A spring cylinder helps a robot's shoulder carry its arm. Its rod joins the piston inside to an eye outside, and is always in tension: 5 kN with the arm upright, 18 kN with it stretched out.

Measure from the piston's front face. The eye's neck face is 588 mm away. The piston has an M30x2 thread 36 mm long, the eye an M30x2 thread 38 mm deep. Both are to tighten against a shoulder.

The rod slides up to 300 mm through a greased bronze bush with a nominal 40 mm bore, 80 mm long. Pressing the bush in closes its bore by about 0.07 mm. At rest the bush lies between 498 and 578 mm; as the rod is pulled out, it ends up 300 mm nearer the piston. One per robot, 20 a year.

The bush sets the diameter and the neighbours set the length, so the work lies in the fit and the ends. The rod starts as 42CrMo4 bright bar of 40 mm to h9, sawn to 660 mm and faced to 656: 588 of shank and 34 at each end.

The shank is centreless ground to 39.85 mm, which takes 0.09 to 0.15 mm off the bar's diameter; bar to h11 could be too thin to clean up. The pressed bush measures about 39.93 mm, which leaves some 0.08 mm for grease. The ground surface runs from shoulder to shoulder, so the bush never meets a thread.

Each end is turned to M30x2. A relief 4 mm wide and 27 mm in diameter lets the thread run out, so that piston and eye seat squarely on their shoulders. Neither thread bottoms: 34 mm goes into 36 and 38.

The relief is the weakest section: 18,000 N / 573 mm² = 31 MPa. That leaves a large reserve for the notch and for load that changes with every arm movement.

The part in build123d (millimetres):

```python
"""Balancer rod."""

import math
from collections import namedtuple
from build123d import *

def polar(radius, angle):
    return radius * math.cos(math.radians(angle)), radius * math.sin(math.radians(angle))


def corners(a, b, x=0, y=0):
    return [(x + i * a / 2, y + j * b / 2) for i, j in ((-1, -1), (1, -1), (1, 1), (-1, 1))]


PITCH = {3: 0.5, 4: 0.7, 5: 0.8, 6: 1, 8: 1.25, 10: 1.5, 12: 1.75, 16: 2, 20: 2.5, 24: 3}  # ISO 261 coarse
CRANK = 270
TRUNNION_R = 700
BARREL_FLOOR = 322
PISTON_THREAD = (30, 2)
ROD_D = 40
EYE_NECK = 70
ROD_GROUND = ROD_D - 0.15  # pressing closes its bush by 0.07
SPRING_FITTED = 570
PISTON_HUB = (-16, 20)


def turned(profile):
    """A piece of revolution about Z from its (diameter, z) corners."""
    with BuildPart() as piece:
        with BuildSketch(Plane.XZ):
            Polygon(*[(d / 2, z) for d, z in profile], align=None)
        revolve(axis=Axis.Z)
    return piece.part


def ring(inner, outer, z0, z1):
    return turned([(inner, z0), (outer, z0), (outer, z1), (inner, z1)])


def hull(circles, inset=0):
    """The outline stretched round circles (x, y, radius), listed anticlockwise."""
    circles = [(Vector(x, y), r - inset) for x, y, r in circles]
    if len(circles) == 1:
        return Face(Wire.make_circle(circles[0][1], Plane(circles[0][0])))
    pairs = list(zip(circles, circles[1:] + circles[:1]))
    normals = [math.degrees(math.atan2((b - a).Y, (b - a).X) - math.acos((r - s) / (b - a).length)) for (a, r), (b, s) in pairs]
    edges = []
    for k, ((a, r), (b, s)) in enumerate(pairs):
        sweep_angle = (normals[k] - normals[k - 1]) % 360
        edges.append(Edge.make_three_point_arc(*[a + Vector(polar(r, normals[k] - f * sweep_angle)) for f in (1, 0.5, 0)]))
        edges.append(Edge.make_line(a + Vector(polar(r, normals[k])), b + Vector(polar(s, normals[k]))))
    return Face(Wire(edges))


CENTRE = ((0, 0),)
Flat = namedtuple("Flat", "plane length width stock")
Recess = namedtuple("Recess", "plane length width stock")
Seat = namedtuple("Seat", "plane d depth cored lead", defaults=(0, 0.8))
Tapped = namedtuple("Tapped", "plane points size depth")
Spotface = namedtuple("Spotface", "plane points d stock")
Slot = namedtuple("Slot", "plane points d travel depth blind", defaults=(False,))  # along the plane's y
RECESS_R = 10.5


def tap_drill(size):
    return round(size - PITCH[size] + 0.01, 1)


def machine(features):
    """Takes the machined features off the piece that is being built."""
    cuts = []

    def holes(f, d, z0, z1):
        return [Solid.make_cylinder(d / 2, z1 - z0, Plane(f.plane.location * Pos(x, y, z0))) for x, y in getattr(f, "points", CENTRE)]

    for f in features:
        if isinstance(f, Flat):
            cuts.append([Solid.extrude(Face.make_rect(f.length, f.width, f.plane), f.plane.z_dir * f.stock)])
        elif isinstance(f, Recess):
            outline = hull([(x, y, RECESS_R) for x, y in corners(f.length - 2 * RECESS_R, f.width - 2 * RECESS_R)])
            cuts.append([Solid.extrude(f.plane * outline, f.plane.z_dir * f.stock)])
        elif isinstance(f, Seat):
            cuts.append(holes(f, f.d, -f.depth, 0))
            if f.lead:
                cuts.append([Solid.make_cone(f.d / 2, f.d / 2 + f.lead, f.lead, f.plane.offset(-f.lead))])
        elif isinstance(f, Tapped):
            cuts += [holes(f, tap_drill(f.size), -f.depth - 2 * PITCH[f.size], 0), holes(f, f.size, -f.depth, 0)]
        elif isinstance(f, Spotface):
            cuts.append(holes(f, f.d, 0, f.stock))
        elif isinstance(f, Slot):
            outlines = [hull([(x, y + s * f.travel / 2, f.d / 2) for s in (-1, 1)]) for x, y in f.points]
            cuts.append([Solid.extrude(f.plane * outline, -f.plane.z_dir * f.depth) for outline in outlines])
        else:
            cuts.append(holes(f, f.d, -f.depth, 0))
    for tools in cuts:
        add(tools, mode=Mode.SUBTRACT)


def finished(blank, features=(), cores=()):
    """A blank or casting, less its cores and machined features."""
    with BuildPart() as piece:
        add(blank)
        for core in cores:
            add(core, mode=Mode.SUBTRACT)
        machine(features)
    return piece.part


ROD_L = TRUNNION_R - CRANK - EYE_NECK - BARREL_FLOOR + SPRING_FITTED - PISTON_HUB[1]
ROD_END = [(PISTON_THREAD[0] - 3, 34), (PISTON_THREAD[0], 32.5), (PISTON_THREAD[0], 0), (ROD_D - 2, 0), (ROD_GROUND, -2)]
ROD_PROFILE = [(0, -34), *[(d, -z) for d, z in ROD_END], *[(d, ROD_L + z) for d, z in reversed(ROD_END)], (0, ROD_L + 34)]
ROD_RELIEF = (PISTON_THREAD[0] - 3, 4)

d, width = ROD_RELIEF

result = finished(turned(ROD_PROFILE), cores=[ring(d, ROD_D, -width, 0), ring(d, ROD_D, ROD_L, ROD_L + width)])
```
